A soldered panel, 165 x 145 mm, must be borne from below while a 2 mm bit cuts its tabs. Please design the support. Origin: the panel's centre.

Routed lines run at x = -70, 0 and 70, and at y = -60 and 60. The tabs lie at y = ±25 on the first three and at x = ±35 on the others. The bit reaches 2 mm below the panel. The panel also rests on the collars of locating pins, 7 mm wide and 6 high, at (±76.5, ±66.5), (±13, ±47) and (±57, ±47).

The plate beneath has 12 mm slots under the lines and a 12 mm hole under each board at x = ±35, all at 1.5 kPa suction. M3 screws come up through it at (0, -58) and (0, 58). Chips must leave through the lines, and the loose boards must stay down. 40 a year.

Support is needed right beside each tab, air everywhere else. That makes a grid, cut by laser from 6 mm 5052-H32 sheet, which matches the pin collars, so the panel lies flat on both. Two M3 threads are tapped and the piece is anodised.

Slots 6 mm wide follow the routed lines and leave 2 mm on either side of the bit. The webs beside them are also 6 mm wide and carry the panel at the tabs.

Under each board is a window of 52 x 102 mm. The board closes it like a lid, and 1.5 kPa on 5,300 mm² pulls it down with 8 N after its last tab is cut.

The windows' 4 mm corners pass round the inner pins with 0.5 mm to spare. The outline, 158 x 138 mm, is cut off by 13 mm at each corner to clear the outer ones.

CAD program (CadQuery, mm):

```python
"""Nest."""

import cadquery as cq

BOARD_Y = -53
PIN_HEIGHT = 6
CUT_XS, CUT_YS = (-70, 0, 70), (-60, 60)  # the panel's routed lines
BOARD_XS = (-35, 35)
NEST_SIZE, NEST_CORNER, NEST_SLOT, NEST_WINDOW, NEST_SCREW_Y = (158, 138), 13, 6, (52, 102), 58
SLOT_LENGTHS = (100, 56)  # of the suction slots along y and along x


def make_nest():
    """Bears the panel beside every tab, and leads the air through its routed lines. The windows suck the boards down.

    The panel's centre, the brief's origin, is at (0, -53) here; the underside is z = 0."""
    centre = (0, BOARD_Y, 0)
    windows = (
        cq.Workplane("XY", origin=centre)
        .pushPoints([(x, 0) for x in BOARD_XS])
        .rect(*NEST_WINDOW)
        .extrude(PIN_HEIGHT)
        .edges("|Z")
        .fillet(4)
    )
    return (
        cq.Workplane("XY", origin=centre)
        .rect(*NEST_SIZE)
        .extrude(PIN_HEIGHT)
        .edges("|Z")
        .chamfer(NEST_CORNER)
        .cut(windows)
        .faces(">Z")
        .workplane(origin=centre)
        .pushPoints([(x, 0) for x in CUT_XS])
        .slot2D(SLOT_LENGTHS[0], NEST_SLOT, 90)
        .cutThruAll()
        .pushPoints([(x, y) for y in CUT_YS for x in BOARD_XS])
        .slot2D(SLOT_LENGTHS[1], NEST_SLOT)
        .cutThruAll()
        .pushPoints([(0, -NEST_SCREW_Y), (0, NEST_SCREW_Y)])
        .hole(3)
    )


result = make_nest()
```
